Job: cool five power devices in a fan-blown mains supply, and hold them upright on the circuit board. 100,000 a year.

Datum: the devices' mounting plane, the board's top, and the first device's centre, with distances along the row.
- Devices at 0, 24, 42, 60 and 78 mm, giving 19, 13, 6, 4 and 4 W. Each is clamped by an M3 screw 20.7 mm above the board. The first has an insulated case; the other four have live tabs, and a silicone pad 0.5 mm thick lies between them and the mounting plane.
- Their solder pads lie close to the mounting plane at board level.
- Air: 5 l/s along the row, warmed to about 50 °C by the parts before it. Keep the sink under 95 °C.
- Board screws: M3 from below, reaching 8 mm above the board, 3.5 mm behind the mounting plane, at −7.5 and 69 mm.
- A temperature sensor with an M3 ring lug sits on the end face at −15.5 mm, 24 mm up and 3 mm behind the mounting plane.
- Room: 25 mm behind the mounting plane, 30.5 mm high, from −16 to 90 mm.

The heat to carry is 46 W, with air along one axis, which suits an extrusion: aluminium 6063-T6, sawn to 102.5 mm, drilled and tapped.

A 6 mm spine, 30 mm high, spreads the heat and gives the clamp screws their thread. Nine fins, 17 × 1.0 mm at 3.3 mm pitch, point away from the devices. Their sides give 9 × 2 × 17 × 102.5 = 31,400 mm², so 45 K of rise would need 46 / (0.0314 × 45) = 33 W/(m²·K) if the air stayed at 50 °C. But it warms on its way. If a third of it, 1.7 l/s, passes between the fins, at 1.1 J/(l·K) it warms by 46 / (1.7 × 1.1) = 25 K. The mean difference is then 31 K, and the need 46 / (0.0314 × 31) = 47 W/(m²·K). Gaps of 2.3 mm give about 50, so there is hardly any margin. The sink's temperature and the share of air between the fins are to be tested. Fins this thin and close need a heat-sink extruder's die.

One gap is opened to 3.4 mm at screw height, so the tapped holes break out between fins and not into one.

At the foot the front face steps back 1 mm over 1.5 mm of height, clear of the solder pads. The board screws enter blind holes, tapped 10 mm deep, in the middle of what remains. The sensor's hole is tapped into the end of the spine.

CAD program (CadQuery, mm):

```python
"""Primary heat sink.

The devices' mounting plane is x = -13.5 and faces +x; the board's top is z = 7.6.
The first device's centre is y = 87, and the row runs to +y.
"""

import cadquery as cq

M3 = 3
CLEAR_D = 3.4
BOARD_Z = 6
BOARD_T = 1.6
DECK = BOARD_Z + BOARD_T
SINK_X, SINK_H, SPINE, FIN_L, FIN_T, FIN_PITCH, FINS_ABOVE, FINS_BELOW = -13.5, 30, 6, 17, 1.0, 3.3, 3, 6
FIN_OFF = (CLEAR_D + FIN_T) / 2             # one gap is wider, for the screws
CLAMP_Z = SINK_H - FIN_T / 2 - (FINS_ABOVE - 1) * FIN_PITCH - FIN_OFF  # JEDEC TO-247: the leads' shoulders end 19.3 under the hole
FOOT_X, FOOT_STEP, FOOT_DRILL, FOOT_TAP = SINK_X - 3.5, 1, 12.5, 10
SENSOR_X = SINK_X - SPINE / 2
SENSOR_Z = 24
SINKS = {"primary": {"ends": (71.5, 174), "feet": (79.5, 156), "holds": ("D1", "Q1", "D2", "Q2", "Q3"), "sensor": True}}
PARTS = {  # y
    "D1": 87,
    **{ref: 111 + 18 * i for i, ref in enumerate(("Q1", "D2", "Q2", "Q3"))},
}


def rod(at, way, d, length):
    return cq.Workplane(cq.Plane(at, normal=way)).circle(d / 2).extrude(length)


def across(y):
    """Sketch in x and z, extruded toward -y."""
    return cq.Workplane("XZ", origin=(0, y, 0))


def blind_holes(ends, feet, sensor):
    return [((FOOT_X, y, DECK), (0, 0, 1)) for y in feet] + [((SENSOR_X, ends[0], DECK + SENSOR_Z), (0, 1, 0))] * sensor


def sink(ends, feet, holds, sensor=False):
    length = ends[1] - ends[0]
    fins = [(SINK_X - SPINE - FIN_L / 2, DECK + CLAMP_Z + side * (FIN_OFF + i * FIN_PITCH))
            for side, count in ((1, FINS_ABOVE), (-1, FINS_BELOW)) for i in range(count)]
    body = (
        across(ends[1])
        .moveTo(SINK_X - SPINE / 2, DECK + SINK_H / 2).rect(SPINE, SINK_H).extrude(length)
        .pushPoints(fins).rect(FIN_L, FIN_T).extrude(length)
    )
    # the foot stands back from the semiconductors' pads
    body = body.cut(across(ends[1]).moveTo(SINK_X, DECK).rect(2 * FOOT_STEP, 3).extrude(length))
    body = body.edges("|Y").fillet(0.4)
    for at, way in blind_holes(ends, feet, sensor):
        body = body.cut(rod(at, way, M3, FOOT_TAP)).cut(rod(at, way, M3 - 0.5, FOOT_DRILL))
    for ref in holds:
        body = body.cut(rod((SINK_X, PARTS[ref], DECK + CLAMP_Z), (-1, 0, 0), M3, SPINE + 0.5))
    return body


result = sink(**SINKS["primary"])
```
